- One of two upright walls of a robot's lift cradle. It holds two cross shafts and the guides of the rising frame.
- Datum: front shaft axis; distances are back, then up. The inner face stands 105 from the robot's middle.
- Rear shaft: (300, 0). Both run in flanged bushes, 34 outside, with a 42 × 2 flange on the outer side.
- Two guide blocks, 54 wide and 50 high, are centred at (68, 1) and (192, 1) on the outer side. Each has four M6 screws on a 40 × 40 square.
- Guide and flange seats must lie 116 from the robot's middle, whatever the stock's thickness.
- Inside: a bulkhead with M8 screws at (19, −45) and (19, −29); a tie bar with M8 at (229, −38) and (229, 2).
- M8 × 1 switches at (269, −46) and (269, −11); an M4 cable saddle at (130, −31).
- The rising frame comes down to 31 above the datum, with its stop pads squeezed by 1.
- The turntable's peak torque pushes the two guides fore or aft with 1.4 kN.
- 1,000 a year.

Everything this wall carries lies in one plane, so it is a flat plate: S355, 12 mm, laser cut, then milled, bored and tapped, and zinc plated. It is 352 long and 83 high. Its top edge stays 2 mm below the rising frame.

Rolled plate varies in thickness, which would shift the guides and bushes. Their seats are therefore milled 1 mm into the outer face, leaving 11 mm measured from the inner face. The guide seats are 55 wide for the 54 mm blocks and run over the plate's full height, so the cutter passes straight through.

The guides' M6 threads go right through the 11 mm, and their screws enter from outside. The two shaft seats are bored to 34 after cutting, because a laser edge is not a bearing seat. The tie bar's holes are countersunk, and the bulkhead's are plain 9 mm clearance holes.

The model, in CadQuery:

```python
"""Right side plate. The origin lies on the inner face, 130 behind the front shaft and 206 below it; x runs forward, y up and z outward."""

import cadquery as cq

SIDES = (-1, 1)
CLEAR = {3: 3.4, 4: 4.5, 5: 5.5, 6: 6.6, 8: 9, 10: 11}  # ISO 273 medium
LEAD = 0.5  # lead-in chamfer


def corners(dx, dy, x=0, y=0):
    return [(x + i * dx / 2, y + j * dy / 2) for i in SIDES for j in SIDES]


PLATE_T = 12
SIDE_T = 11
FRONT_SHAFT = -130
SHAFT_SPAN = 300
SHAFT_Z = 206
SHAFT_BUSH = 34
REAR_SHAFT = FRONT_SHAFT + SHAFT_SPAN
HUB_R = 26
GEAR_Z = 96
SIDE_Z = (152, 235)
BAR_X = 99
BAR_Z = 188
BAR_SCREWS = 40
BUSH_SEAT = 43
GUIDE_SEAT = 55
BULKHEAD_X = -111
BULKHEAD_SCREWS = (161, 177)
SWITCH_HOLES = [(139, 160), (139, 195)]
PLATE_SADDLE = (0, 175)
POST_X = 62
GUIDE_H = 50
GUIDE_HOLES = (40, 40)
PAD_T = 6
LIFT_Z = 238
GUIDE_Z = LIFT_Z - PAD_T - GUIDE_H / 2

SHAFTS = [(FRONT_SHAFT, SHAFT_Z), (REAR_SHAFT, SHAFT_Z)]
GUIDE_SCREWS = [p for s in SIDES for p in corners(*GUIDE_HOLES, s * POST_X, GUIDE_Z)]
BAR_HOLES = [(BAR_X, BAR_Z + s * BAR_SCREWS / 2) for s in SIDES]
BULKHEAD_HOLES = [(BULKHEAD_X, z) for z in BULKHEAD_SCREWS]


def handed(points):
    return [(-x, *rest) for x, *rest in points]


def side_outline():
    """The plate's corners as (x, y, corner radius)."""
    (z0, z1), front, rear = SIDE_Z, FRONT_SHAFT - HUB_R, REAR_SHAFT + HUB_R
    nose = [(front, z0 + 24, 10), (front + 24, z0, 10)]
    return handed([(rear, z1, 20), (front, z1, 20), *nose, (rear - 30, z0, 15), (rear, z0 + 30, 15)])


outline = side_outline()
plate = cq.Workplane("XY").polyline([p[:2] for p in outline]).close().extrude(PLATE_T)
for x, y, r in outline:
    plate = plate.edges(cq.selectors.NearestToPointSelector((x, y, PLATE_T / 2))).fillet(r)

outer = cq.Workplane("XY", origin=(0, 0, PLATE_T))
seat = cq.Workplane("XY", origin=(0, 0, SIDE_T))

result = (
    plate.copyWorkplane(outer)
    .pushPoints(handed(SHAFTS))
    .circle(BUSH_SEAT / 2)
    .cutBlind(SIDE_T - PLATE_T)
    .copyWorkplane(outer)
    .pushPoints([(s * POST_X, (GEAR_Z + LIFT_Z) / 2) for s in SIDES])
    .rect(GUIDE_SEAT, LIFT_Z - GEAR_Z)
    .cutBlind(SIDE_T - PLATE_T)
    # shaft bores with a lead-in at the upper mouth
    .copyWorkplane(seat)
    .pushPoints(handed(SHAFTS))
    .cskHole(SHAFT_BUSH, SHAFT_BUSH + 2 * LEAD, 90)
    .copyWorkplane(outer)
    .pushPoints(GUIDE_SCREWS)
    .hole(6)
    .copyWorkplane(outer)
    .pushPoints(handed(BULKHEAD_HOLES))
    .hole(CLEAR[8])
    .copyWorkplane(outer)
    .pushPoints(handed(BAR_HOLES))
    .cskHole(CLEAR[8], 18, 90)  # ISO 10642 M8
    .copyWorkplane(outer)
    .pushPoints(handed(SWITCH_HOLES))
    .hole(8)  # M8 x 1
    .copyWorkplane(outer)
    .pushPoints(handed([PLATE_SADDLE]))
    .hole(4)
)
```
